The fixed foot under a robot arm. Datum (mm): floor, turning axis, x rearward.
- Floor: four M12 on a 300 circle at 45°; two Ø10 dowels at (-115,±85).
- Reducer seat at z 186: spigot 94x5, twelve M10 from below on a 120 circle from 9°, 8 diamond pin at 24° (its 11x2 collar sunk in the seat), grease outlet 5 at -66° (O-ring 10x2), drained outside through an M10x1 plug.
- Reducer body turns: 182 across above z 189, 222 above 222; arm from 228.
- Arm buffer: 26 across, radius 137, z 211-228; free 140° each side of the rear, stopped by 175°.
- Panels: face x 133, 120 wide, z 26-148, opening at least 94 wide, z 40-136; M4 at (±55,31), (±55,94), (±20,143).
- From below: cable plate 140x168, then 255x1.5 floor plate, four M4 on a 246 circle.
- Three M4 earths inside, (85,0), (85,±26).
- Arm's zero mark: at -90° with the arm straight ahead, from z 228 up.
- Tilt 1.1 kN m, torque 933 N m; 400 a year.

This part stands still, so weight does no harm and grey iron serves. A sand casting brings foot, deck, stop lug and panel boss in one piece, with one core for the inside and the window. The lug overhangs the wall and the foot's edge, so a second, small core outside shapes its underside.

The wall is about 11 mm. Beside the window the tilt stresses it to some 4 MPa, so stiffness and pouring decide. The deck is 20 mm thick under the reducer, and its screws have spot faces below.

Above the deck the wall must fit between the reducer's 222 mm flange and the buffer, whose inner edge runs at radius 124. It goes from 114 to 120, which leaves 3 to 4 mm on each side. The lug is solid, stands at the front and halts the buffer at about 169°.

Underneath, a cross is relieved by 4 mm, so the foot stands on four corner pads and cannot rock on its middle. The floor plate lies in that relief. A drilled way leads the grease from the deck to the plug in the side.

The part in build123d (millimetres):

```python
"""Pedestal."""

import math
from functools import cache
from types import SimpleNamespace as Sizes
from build123d import *

STOCK = 3  # on machined faces of castings
PRINT = 30  # length of core prints
PITCH = {3: 0.5, 4: 0.7, 5: 0.8, 6: 1, 8: 1.25, 10: 1.5, 12: 1.75}
CLEAR = {3: 3.4, 4: 4.5, 5: 5.5, 6: 6.6, 8: 9, 10: 11}
CORE = {3: 2.5, 4: 3.3, 5: 4.2, 6: 5, 8: 6.8, 10: 8.5}
LEAD_IN = 0.8
SPOT = 2
FOOT_HALF, FOOT_WAIST, FOOT_CORNER, FOOT_PAD, FOOT_TOP, FOOT_RELIEF = 135, 129, 100, 78, 25, 4
FOOT_CHAMFER_X, FOOT_CHAMFER_RUN = 129.5, 6  # where the chamfer on a pad's upright corner starts, and how far its cut runs each way
FLOOR_PCD, FLOOR_HOLE, FLOOR_SPOT, FLOOR_SEAT = 300, 14, 26, 22
FLOOR_DOWELS, FLOOR_DOWEL = [(-115, 85), (-115, -85)], 10
DISH_OVER, DISH_DEPTH = 2, 1.5  # a cast dish, so much wider, chamfers the mouth of each spot face and dowel hole in the foot
PEDESTAL_SIDE = [(127, 25), (124.5, 187), (122.5, 209), (120.3, 211), (120, 226)]
PEDESTAL_TOP, PEDESTAL_BORE, DECK_UNDER, DECK_BOSS = 226, 114, 166, 78
LUG_OUT, LUG_HALF, LUG_Z, LUG_BLEND = 141, 11, (184, 203), 4
PANEL_X = 133
PANEL_FACE = (10, 156)
PANEL_CORNER = 10  # the panel's cut face runs out bluntly on the cast corners of its boss
PANEL_SPAN = (73.5, 148)
WINDOW_SPAN = (38, 138)
WINDOW_W = 96
PANEL_SCREWS, HATCH_SCREWS = [(55, 94), (-55, 94), (20, 143), (-20, 143)], [(55, 31), (-55, 31)]
DRAIN_ANGLE, DRAIN_Z, DRAIN_SINK, DRAIN_D, DRAIN_SEAL = -66, 176, 17, 5, (10, 2)
FLOOR_PLATE_PCD = 246
FLOOR_RECESS = 257
PEDESTAL_EARTHS = [(85, 26), (85, 0), (85, -26)]
EARTH_SPOT = 24
PLUG_D = 10
PLUG_TAP = 11
NECK_Z = 228
MARK_W, MARK_H, MARK_OUT = 2, 9, 0.3  # zero ticks
SERVO_1500 = Sizes(frame=100, pilot=95, pcd=115, screw=6, ear=10, shaft=24, reach=45, key=(8, 7, 28), end_screw=8, stator=122, brake=0, encoder=28, oring=76, plug=22, torque=4.78)
SHOULDER = Sizes(z=186, neck=NECK_Z, under=DECK_UNDER, flange=222, pilot=182, pcd=204, screw=8, dowel=8, spigot=94, carrier=146, race=168, carrier_pcd=120, carrier_screw=10, carrier_count=12,
                 carrier_spot=18, carrier_start=9, ratio=32.54, flange_under=222, flange_top=242, top=258, pilot_end=262, floor=272, chamber=132, chamber_top=296, bearing=(60, 78, 10), bearing_top=306,
                 seal=(48, 62, 8), lip=56, dome_top=319, seat=322, fill_y=53, motor=SERVO_1500, offset=84, pocket=60, wheel=80, pinion=32, hub=38, wheel_z=(278, 292), tube=(48, 42), tube_pcd=66, drain=DRAIN_ANGLE,
                 nose=44.5, post=110, bundle=30, liner=38)
JOINT_DOWEL = 8
FACE_GLAND = 1.5
DOWEL_SUNK = 10
PIN_RECESS = (3.5, 2.1)


def polar(r, angle, x=0, y=0):
    return (x + r * math.cos(math.radians(angle)), y + r * math.sin(math.radians(angle)))


def circle_of(pcd, count, start=0, x=0, y=0):
    return [polar(pcd / 2, start + k * 360 / count, x, y) for k in range(count)]


def spun(profile, x=0, y=0):
    """A closed profile of (radius, height), revolved about an upright axis."""
    with BuildPart() as body:
        with BuildSketch(Plane.XZ.shift_origin((x, 0, 0)).offset(-y)):
            Polygon(*profile, align=None)
        revolve(axis=Axis((x, y, 0), (0, 0, 1)))
    return body.part


def round_body(side, x=0, y=0):
    """A full body of revolution inside a line of (radius, height)."""
    return spun([(0, side[0][1]), *side, (0, side[-1][1])], x, y)


def rods(d, z0, z1, at=((0, 0),), mode=Mode.ADD, d1=None):
    """Upright cylinders, or cones from d at z0 to d1 at z1, on the part that is being built."""
    ends = (d / 2, (d1 or d) / 2)[:: 1 if z1 > z0 else -1]
    with Locations(*[(x, y, (z0 + z1) / 2) for x, y in at]):
        Cone(*ends, abs(z1 - z0), mode=mode) if d1 else Cylinder(d / 2, abs(z1 - z0), mode=mode)


def bores(d, z0, z1, at=((0, 0),), d1=None):
    rods(d, z0, z1, at, Mode.SUBTRACT, d1)


def block(x0, x1, y0, y1, z0, z1, mode=Mode.ADD):
    with Locations(((x0 + x1) / 2, (y0 + y1) / 2, (z0 + z1) / 2)):
        Box(abs(x1 - x0), abs(y1 - y0), abs(z1 - z0), mode=mode)


def lofted(*sections, ruled=True):
    with BuildPart() as body:
        loft([s.faces()[0] for s in sections], ruled=ruled)
    return body.part


def oblong(x0, x1, half, r, z, y=0):
    with BuildSketch(Plane.XY.offset(z)) as outline:
        with Locations(((x0 + x1) / 2, y)):
            RectangleRounded(x1 - x0, 2 * half, r)
    return outline.sketch


def beyond_edge(side, by):
    """The last point of a line of (value, height), carried on in height."""
    (a, za), (b, zb) = side[-2:]
    return (b + (b - a) * by / abs(zb - za), zb + math.copysign(by, zb - za))


FLOOR_HOLES = circle_of(FLOOR_PCD, 4, 45)


def foot_plan(z, inset):
    half, waist, corner = FOOT_HALF - inset, FOOT_WAIST - inset, FOOT_CORNER - inset / 2
    side = [(half, -corner), (waist, 10 - FOOT_PAD), (waist, FOOT_PAD - 10), (half, corner)]
    with BuildSketch(Plane.XY.offset(z)) as outline:
        Polygon(*[Vector(p).rotate(Axis.Z, turn) for turn in range(0, 360, 90) for p in side], align=None)
        fillet(outline.vertices(), 8)
    return outline.sketch


def stop_lug():
    with BuildPart() as lug:
        with BuildSketch(Plane.XZ):
            Polygon((-118, LUG_Z[0] - 6), (-LUG_OUT, LUG_Z[1]), (-LUG_OUT + 0.5, PEDESTAL_TOP + STOCK), (-118, PEDESTAL_TOP + STOCK), align=None)
        extrude(amount=LUG_HALF + 6, both=True)
        with BuildSketch(Plane.XY.offset(PEDESTAL_TOP + STOCK)):
            Polygon((-LUG_OUT - 1, -LUG_HALF + 1), (-117, -LUG_HALF - 4), (-117, LUG_HALF + 4), (-LUG_OUT - 1, LUG_HALF - 1), align=None)
        extrude(amount=-60, taper=-1, mode=Mode.INTERSECT)
        fillet([e for e in lug.edges() if e.bounding_box().min.X < -PEDESTAL_SIDE[1][0] and e.bounding_box().min.Z < PEDESTAL_TOP], LUG_BLEND)
    return lug.part


@cache
def pedestal_skin():
    with BuildPart() as skin:
        add(lofted(foot_plan(-STOCK, 0), foot_plan(FOOT_TOP - 2, 0.5), foot_plan(FOOT_TOP, 2)))
        with BuildSketch(Plane.XZ) as side:
            r = PEDESTAL_SIDE[0][0]
            with BuildLine():
                Polyline((r + 6, FOOT_TOP), (r + 6, 12), (0, 12), (0, PEDESTAL_TOP + STOCK), beyond_edge(PEDESTAL_SIDE, STOCK), *PEDESTAL_SIDE[-2:0:-1], (r, FOOT_TOP + 6))
                RadiusArc((r, FOOT_TOP + 6), (r + 6, FOOT_TOP), -6)
            make_face()
        column = revolve(side.sketch, Axis.Z, mode=Mode.PRIVATE)
        add(column & lofted(foot_plan(10, 0.8), foot_plan(PEDESTAL_TOP + 10, 0.8)))
        top = PANEL_SPAN[1] + 2
        add(lofted(*[oblong(90, out, half, PANEL_CORNER, z) for z, out, half in ((FOOT_RELIEF + 2, FOOT_WAIST - 2, 65), (PANEL_FACE[0] + 5, PANEL_X + STOCK, 65), (top, PANEL_X + STOCK, 63), (top + 24, 112, 50))]))
        add(stop_lug())
        fillet([e for e in skin.edges(Select.NEW) if e.bounding_box().min.Z < PEDESTAL_TOP], LUG_BLEND)
        for d, at in ((FLOOR_SPOT, FLOOR_HOLES), (FLOOR_DOWEL, FLOOR_DOWELS)):
            bores(d + DISH_OVER, FOOT_TOP, FOOT_TOP - DISH_DEPTH, at, d1=d + DISH_OVER - 2 * DISH_DEPTH)
    return skin.part


@cache
def pedestal_room():
    """The core: the room under the deck, the well for the reducer, and the window for the panel."""
    deck = SHOULDER.z + STOCK
    with BuildPart() as room:
        add(round_body([(PEDESTAL_BORE + 3.5, -STOCK - PRINT), (PEDESTAL_BORE, DECK_UNDER - 6), (PEDESTAL_BORE - 6, DECK_UNDER), (SHOULDER.spigot / 2 - STOCK, DECK_UNDER),
                        (SHOULDER.spigot / 2 - STOCK, deck), (DECK_BOSS, deck), (DECK_BOSS + 5, deck - 6), (PEDESTAL_BORE - 5, deck - 6), (PEDESTAL_BORE - 0.5, deck), (PEDESTAL_BORE, PEDESTAL_TOP + STOCK + PRINT)]))
        with BuildSketch(Plane.YZ.offset(80)):
            with Locations((0, sum(WINDOW_SPAN) / 2)):
                RectangleRounded(WINDOW_W, WINDOW_SPAN[1] - WINDOW_SPAN[0], 5)
        extrude(amount=PANEL_X + STOCK + PRINT - 80)
    return room.part


def tapped(size, z0, z1, at):
    """Blind tapped holes from z0 to z1, drilled three pitches deeper."""
    bores(size, z0, z1, at)
    bores(CORE[size], z0, z1 + math.copysign(3 * PITCH[size], z1 - z0), at)


def seat(d, z0, z1, at=((0, 0),)):
    """A bore from its mouth at z0, with a lead-in."""
    bores(d, z0, z1, at)
    bores(d + 2 * LEAD_IN, z0, z0 + math.copysign(LEAD_IN, z1 - z0), at, d1=d)


def collar_recess(d, z, way, at):
    bores(d + PIN_RECESS[0], z, z + way * PIN_RECESS[1], [at])


def dowel_hole(d, z, way, at):
    """For a diamond pin: reamed, in a hole that is drilled a little deeper."""
    collar_recess(d, z, way, at)
    bores(d, z, z + way * (DOWEL_SUNK + 0.5), [at])
    bores(d - 0.2, z, z + way * (DOWEL_SUNK + 2), [at])


def cross_hole(at, along, *steps):
    """A hole from a point on the surface; steps are (diameter, depth)."""
    with Locations(Plane(origin=at, z_dir=along)):
        for d, depth in steps:
            with Locations((0, 0, depth / 2 - 1)):
                Cylinder(d / 2, depth + 2, mode=Mode.SUBTRACT)


def cross_tapped(at, along, size, depth):
    cross_hole(at, along, (size, depth), (CORE[size], depth + 3 * PITCH[size]))


def countersink(at, along, d):
    with Locations(Plane(at, z_dir=along)):
        Cone(d / 2, 0, d / 2, align=(Align.CENTER, Align.CENTER, Align.MIN), mode=Mode.SUBTRACT)


def zero_tick(at, edge, way):
    """A half-round tick that runs up or down from the edge of a link."""
    bores(MARK_W, edge, edge + way * MARK_H, [at])


def carrier_screws(j, x=0):
    return circle_of(j.carrier_pcd, j.carrier_count, j.carrier_start, x)


def carrier_dowel_angle(j):
    return j.carrier_start + 180 / j.carrier_count


def carrier_dowel(j, x=0):
    return polar(j.carrier_pcd / 2, carrier_dowel_angle(j), x)


def carrier_drain(j, x=0):
    return polar(j.carrier_pcd / 2, j.drain, x)


def cut_deck(j, x=0):
    """The face that carries a reducer's carrier."""
    seat(j.spigot, j.z, j.under - 1, [(x, 0)])
    bores(CLEAR[j.carrier_screw], j.under - 1, j.z, carrier_screws(j, x))
    bores(j.carrier_spot, j.under - 2, j.under + SPOT, carrier_screws(j, x))
    dowel_hole(JOINT_DOWEL, j.z, -1, carrier_dowel(j, x))
    bores(DRAIN_SEAL[0] + 2 * DRAIN_SEAL[1], j.z - FACE_GLAND, j.z, [carrier_drain(j, x)])


PEDESTAL_TICK = ((0, -PEDESTAL_SIDE[-1][0] - MARK_OUT), PEDESTAL_TOP, -1)
FLOOR_PLATE_SCREWS = circle_of(FLOOR_PLATE_PCD, 4)
DRAIN_AT, DRAIN_WAY = (*polar(PEDESTAL_SIDE[1][0] + 0.4, DRAIN_ANGLE), DRAIN_Z), (*polar(-1, DRAIN_ANGLE), 0)
DRAIN_DEPTH, DRAIN_TAP = PEDESTAL_SIDE[1][0] - SHOULDER.carrier_pcd / 2 + 4, PLUG_TAP + 3


def foot_chamfers(out=0):
    """The lines of the chamfers on the pads' eight upright corners, or lines so far outside them."""
    line = [(FOOT_CHAMFER_X + out * math.sqrt(2) + run, FOOT_PAD + run) for run in (-FOOT_CHAMFER_RUN, FOOT_CHAMFER_RUN)]
    return [[Vector(x, way * y).rotate(Axis.Z, turn) for x, y in line] for way in (1, -1) for turn in range(0, 360, 90)]


with BuildPart() as pedestal:
    add(pedestal_skin())
    add(pedestal_room(), mode=Mode.SUBTRACT)
    block(-150, 150, -150, 150, 0, PEDESTAL_TOP, Mode.INTERSECT)
    block(-150, 150, -FOOT_PAD, FOOT_PAD, 0, FOOT_RELIEF, Mode.SUBTRACT)
    block(-FOOT_PAD, FOOT_PAD, -150, 150, 0, FOOT_RELIEF, Mode.SUBTRACT)
    with BuildSketch():
        for inner, outer in zip(foot_chamfers(), foot_chamfers(FOOT_CHAMFER_RUN)):
            Polygon(*inner, *outer[::-1], align=None)
    extrude(amount=FOOT_RELIEF, dir=(0, 0, 1), mode=Mode.SUBTRACT)
    bores(FLOOR_RECESS, 0, FOOT_RELIEF)
    tapped(4, FOOT_RELIEF, FOOT_RELIEF + 9, FLOOR_PLATE_SCREWS)
    bores(FLOOR_HOLE, 0, FOOT_TOP, FLOOR_HOLES)  # for M12
    bores(FLOOR_SPOT, FLOOR_SEAT, FOOT_TOP, FLOOR_HOLES)
    bores(FLOOR_DOWEL, 0, FOOT_TOP + 3, FLOOR_DOWELS)
    bores(2 * DECK_BOSS + 12, SHOULDER.z, SHOULDER.z + STOCK + 1)
    cut_deck(SHOULDER)
    bores(EARTH_SPOT, DECK_UNDER - 2, DECK_UNDER + SPOT, PEDESTAL_EARTHS)
    tapped(4, DECK_UNDER + SPOT, DECK_UNDER + SPOT + 9, PEDESTAL_EARTHS)
    bores(DRAIN_D, DRAIN_Z - 4, SHOULDER.z, [carrier_drain(SHOULDER)])
    cross_hole(DRAIN_AT, DRAIN_WAY, (PLUG_D, DRAIN_TAP), (PLUG_D - 1, DRAIN_TAP + 3), (DRAIN_D, DRAIN_DEPTH))
    countersink(DRAIN_AT, DRAIN_WAY, DRAIN_SINK)
    block(PANEL_X, 150, -70, 70, *PANEL_FACE, Mode.SUBTRACT)
    for y, z in PANEL_SCREWS + HATCH_SCREWS:
        cross_tapped((PANEL_X, y, z), (-1, 0, 0), 4, 9)
    zero_tick(*PEDESTAL_TICK)

result = pedestal.part
```
